A camera gimbal hangs from a hollow plastic neck, and its roll motor needs a firm seat on the neck's open front. Measure from the roll axis, looking along it.

The neck's front face is 45 mm wide and runs from 26 mm below the axis to 39 mm above. It offers pilot holes for 2.2 mm tapping screws 17.5 mm to each side, at heights of +34 and −21 mm. The motor is 42 mm across, with four M2.5 threads on a 19 mm circle at 45°. Leads pass through its shaft, and its own leads leave 14 mm below the axis; both places take a bush of 9.4 mm.

A stop pin with an M3 thread stands 29.7 mm above the axis. The motor can press on it with 0.16 N m, at a lever of 17.5 mm. Yoke and camera, about 780 g, hang some 85 mm in front of the plate. One per aircraft, 150 a year.

The load is small but must not tilt the motor: 0.78 × 9.81 × 85 = 650 N mm. Over the 55 mm between the upper and lower screws that is 12 N, or 6 N a screw. A flat plate does this, and metal gives the motor a truer and stiffer face than the plastic neck could. I cut it by laser from 2 mm 5052 sheet, with no bends and no tooling.

It is 45 × 65 mm and covers the neck's whole front, so it also closes the opening. The motor's four screws pass 2.9 mm holes from behind, and the neck's screws go in from the front through 2.4 mm holes outside the motor's rim. Two 9.5 mm holes take the bushes, which keep the leads off the cut edges.

The stop pin's screw has a 3.4 mm hole. At stall the pin sees 0.16 / 0.0175 = 9 N, which is little for the sheet. The plate is tumbled to break its edges, then anodised black.

CAD program (build123d, mm):

```python
"""Neck plate. Drawn flat; its y is the height above the roll axis."""

import math
from build123d import *

M2_CLEAR = 2.4
M25_CLEAR = 2.9
M3_CLEAR = 3.4
CORNERS = (45, 135, 225, 315)
PLATE_T = 2
DROP_D = 6
GIMBAL_Z = -139
NECK_W = 45
NECK_LOW = -165
NECK_THROAT = -100
NECK_PLATE_SCREWS = [(x, z) for x in (17.5, -17.5) for z in (-105, -160)]
GIMBAL_PCD = 19
LEAD_R = 14
BUSH_D = 9.5
YOKE_R = 21
ROLL_RANGE = (-35, 35)
OVERRUN = 1
ROLL_STOP_UP = round((YOKE_R + DROP_D / 2) / math.cos(math.radians(ROLL_RANGE[1] + OVERRUN)), 1)


def polar(r, angle, at=(0, 0)):
    return at[0] + r * math.cos(math.radians(angle)), at[1] + r * math.sin(math.radians(angle))


def motor_holes():
    return [polar(GIMBAL_PCD / 2, a) for a in CORNERS]


with BuildPart() as plate:
    with BuildSketch():
        with Locations((0, (NECK_THROAT + NECK_LOW) / 2 - GIMBAL_Z)):
            RectangleRounded(NECK_W, NECK_THROAT - NECK_LOW, 2)
        with Locations(*[(x, z - GIMBAL_Z) for x, z in NECK_PLATE_SCREWS]):
            Circle(M2_CLEAR / 2, mode=Mode.SUBTRACT)
        with Locations(*motor_holes()):
            Circle(M25_CLEAR / 2, mode=Mode.SUBTRACT)
        with Locations((0, ROLL_STOP_UP)):
            Circle(M3_CLEAR / 2, mode=Mode.SUBTRACT)
        with Locations((0, 0), (0, -LEAD_R)):
            Circle(BUSH_D / 2, mode=Mode.SUBTRACT)
    extrude(amount=PLATE_T)

result = plate.part
```
